A fixed axle carries the idler wheel of a robot's belt track on two 608 bearings (8 × 22 × 7 mm) and slides fore and aft with the tensioner. Measured from the wheel's middle plane, the bearings' inner rings lie from 4.6 to 11.6 mm on each side, and plastic blocks with blind 8 mm bores hold the ends from 17.7 to 24.8 mm. In reverse at peak torque the belt pulls back with about 130 N; the place is damp and dusty, the blocks must go on by hand, and 400 axles are needed a year.

Strength doesn't set the diameter. Half the pull on the lever from bearing to block gives 65 N × 13 mm / 50 mm³ = 17 MPa, so the bearings' 8 mm bore decides. Free-cutting 303 stainless stands the damp, and each end is turned in a collet.

- A middle collar of 11 mm, 9.2 mm long, sets the distance between the inner rings and stays clear of their seals.
- The seats are 8.005 mm, a light press, so the rings don't creep.
- Just beyond each bearing the axle drops to 7.95 mm. Bearings slide freely up to their seats, and the blocks go on by hand.
- At 49 mm long it ends 0.3 mm short of each bore's floor, so the blocks can't jam it endwise.
- Half-millimetre chamfers start both ends into bearings and blocks.

CAD program (CadQuery, mm):

```python
"""Idler axle."""

import cadquery as cq

PLATE = 2.5  # stainless walls, outer plates and rockers
LEAD = 0.5  # lead-in of bores and shaft ends
BELT_W = 30
WHEEL_W = BELT_W + 1.2
RECESS_DEPTH = 4
HUB_HALF = WHEEL_W / 2 - RECESS_DEPTH
TRACK_ROOM = 35  # between wall and outer plate
SHAFT = 8  # gearhead shaft, axles and pivot
SEAT_FIT = 0.005
IDLER_BEARING = (8, 22, 7, 12.5)
COLLAR_D = 11
AXLE_OUT = 4.5  # how far each end stands out from its wall or plate, on the side away from the wheel


def turned(profile):
    """A solid of revolution about z through (radius, z) corners."""
    return cq.Workplane("XZ").polyline(profile).close().revolve(360, (0, 0, 0), (0, 1, 0))


def both_ends(half):
    """A turned profile above z = 0, from the inside to the outside, and its mirror image."""
    return half + [(r, -z) for r, z in half[::-1]]


end, slip, seat, collar = TRACK_ROOM / 2 + PLATE + AXLE_OUT, (SHAFT - 0.05) / 2, (SHAFT + SEAT_FIT) / 2, HUB_HALF - IDLER_BEARING[2]

result = turned(both_ends([(0, end), (slip - LEAD, end), (slip, end - LEAD), (slip, HUB_HALF + 1), (seat, HUB_HALF + 0.5), (seat, collar), (COLLAR_D / 2, collar)]))
```
